This rotor in a toy launcher spins up a flywheel below it with 38 mN·m, and must ratchet over it when turned back. Heights are from the toy's floor. The flywheel's acetal clutch is 7 mm across, with three saw-tooth lugs 1.2 mm high that end at 60.2 mm. A frame has a 7.15 mm bore from 62.8 to 65.3 mm; a tower above has a 4.1 mm bore from 75.8 mm, closed at 89 mm, with room for a spring 3.5 mm across. A 10-tooth acetal idler of module 0.6 stands 6.85 mm to the side, from 68 to 73.7 mm, and should turn this part at 10/12 of its speed. In another use a dome with a tip 3.3 mm across and 3.7 mm long comes up from below and lifts the rotor about 1 mm. One per toy makes 200,000 a year.

Riding over 1.2 mm lugs means that the part must rise while its teeth stay in mesh. Its 12-tooth pinion is therefore 8.1 mm long, from 65.9 to 74 mm. Its upper end meets the tower after 1.8 mm, and even then it covers the idler's whole face.

The lower end is 7 mm across and turns in the frame's bore. It has the clutch's own lugs, upside down: steep faces drive, and ramps of about 16° climb on the way back. A 9 mm flange rests on the frame and keeps the lower body 0.1 mm off the clutch's lug tips. Above the pinion a 4 mm stem runs in the tower, and a small pilot centres the spring that pushes the part down.

A 3.8 mm hole takes the dome's tip, so the dome lifts the part by its lugs. I mould it in nylon, because idler and clutch are acetal and the two plastics run well together.

The model, in FreeCAD:

```python
"""Driver. Its long pinion stays in mesh while it rides up over the lugs of the dog, which is the clutch below it, or while the dome lifts it."""

import FreeCAD as App
import Part
from FreeCAD import Vector
from math import acos, cos, pi, radians, sin, tan

DRAFT = 0.7
TIP_D = 3.4
PRESSURE = radians(20)
BACKLASH = 0.15
DEDENDUM = 1.25
DOG_D = 7
DOG_TOP = 60.2
SOCKET_HOLE = TIP_D + 0.4
LUGS, LUG_H, LUG_LAND, LUG_GAP = 3, 1.2, 15, 0.5  # land and gap in degrees; the ramps rise at 16 degrees
FRAME_Z = 63.8
FRAME_T = 1.5
FRAME_TOP = FRAME_Z + FRAME_T
DRIVER_FLANGE_D, DRIVER_FLANGE_TOP = 9, FRAME_TOP + 0.6
MODULE = 0.6
DRIVER_TEETH = 12
DRIVER_SHIFT = 0.2
DRIVER_STEM_D = 4
DRIVER_PINION_TOP = 74
DRIVER_TOP = 81

X, Z = Vector(1, 0, 0), Vector(0, 0, 1)


def pillar(d, root, tip, draft=DRAFT):
    """A round boss or cored hole, d across at its root, that narrows toward its tip."""
    root = Vector(*root)
    way = Vector(*tip) - root
    if not draft:
        return Part.makeCylinder(d / 2, way.Length, root, way)
    return Part.makeCone(d / 2, d / 2 - way.Length * tan(radians(draft)), way.Length, root, way)


def involute(angle):
    return tan(angle) - angle


def tooth_points(teeth, module, shift):
    """Radius and half angle of a tooth at the foot, middle and tip of its involute flank."""
    base, tip = module * teeth / 2 * cos(PRESSURE), module * (teeth / 2 + 1 + shift)
    foot = max(base, root_radius(teeth, module, shift) + 0.6 * module)
    at_base = (pi / 2 + 2 * shift * tan(PRESSURE) - BACKLASH / 2) / teeth + involute(PRESSURE)
    return [(r, at_base - involute(acos(base / r))) for r in (foot, (foot + tip) / 2, tip)]


def root_radius(teeth, module, shift):
    return module * (teeth / 2 - DEDENDUM + shift)


def polar(radius, angle, z):
    return Vector(radius * cos(angle), radius * sin(angle), z)


def gear_outline(z, teeth, module, shift):
    """A spur gear with fully rounded roots, and one tooth pointing along +x."""
    flank, pitch = tooth_points(teeth, module, shift), 2 * pi / teeth
    foot, foot_half = flank[0]
    edges = []
    for middle in (k * pitch for k in range(teeth)):
        rise = [polar(r, middle - half, z) for r, half in flank]
        fall = [polar(r, middle + half, z) for r, half in reversed(flank)]
        root = polar(root_radius(teeth, module, shift), middle + pitch / 2, z)
        edges += [
            Part.Arc(*rise).toShape(),
            Part.LineSegment(rise[-1], fall[0]).toShape(),
            Part.Arc(*fall).toShape(),
            Part.Arc(fall[-1], root, polar(foot, middle + pitch - foot_half, z)).toShape(),
        ]
    return Part.Face(Part.Wire(edges))


def saw_lugs():
    """Lugs that stand on z = 0 and whose steep faces look anticlockwise; they drive one way and ride over the other."""
    ramp = 360 / LUGS - 2 * LUG_LAND - 3 * LUG_GAP
    sections = [(0, LUG_H), *((LUG_LAND + ramp * k / 6, LUG_H * (1 - k / 6)) for k in range(7))]
    wires = []
    for angle, z in sections:
        corners = [Vector(1, 0, -1), Vector(DOG_D, 0, -1), Vector(DOG_D, 0, z), Vector(1, 0, z)]
        wires.append(Part.makePolygon(corners + corners[:1]).rotated(Vector(), Z, -angle))
    lug = Part.makeLoft(wires, True, True)
    lug = lug.common(pillar(DOG_D, (0, 0, 0), (0, 0, LUG_H + 1), 0))
    lug = lug.cut(pillar(SOCKET_HOLE, (0, 0, 0), (0, 0, LUG_H + 1), 0))
    return [lug.rotated(Vector(), Z, 360 * k / LUGS) for k in range(LUGS)]


nose, flange = DOG_TOP + 0.1, DRIVER_FLANGE_TOP
hang = App.Placement(Vector(0, 0, nose), App.Rotation(Z, LUG_GAP) * App.Rotation(X, 180))

driver = pillar(DOG_D, (0, 0, nose), (0, 0, FRAME_TOP), 0)
driver = driver.fuse([lug.transformed(hang.toMatrix()) for lug in saw_lugs()])
driver = driver.fuse(pillar(DRIVER_FLANGE_D, (0, 0, FRAME_TOP), (0, 0, flange), 0))
driver = driver.fuse(gear_outline(flange, DRIVER_TEETH, MODULE, DRIVER_SHIFT).extrude(Vector(0, 0, DRIVER_PINION_TOP - flange)))
driver = driver.fuse(pillar(DRIVER_STEM_D, (0, 0, DRIVER_PINION_TOP), (0, 0, DRIVER_TOP)))
driver = driver.fuse(pillar(2.8, (0, 0, DRIVER_TOP), (0, 0, DRIVER_TOP + 1.5), 8))
driver = driver.cut(pillar(SOCKET_HOLE, (0, 0, nose), (0, 0, nose + 3), 0))
driver = driver.cut(pillar(2.8, (0, 0, nose + 3), (0, 0, DRIVER_PINION_TOP - 1)))

result = driver
Part.show(result)
```
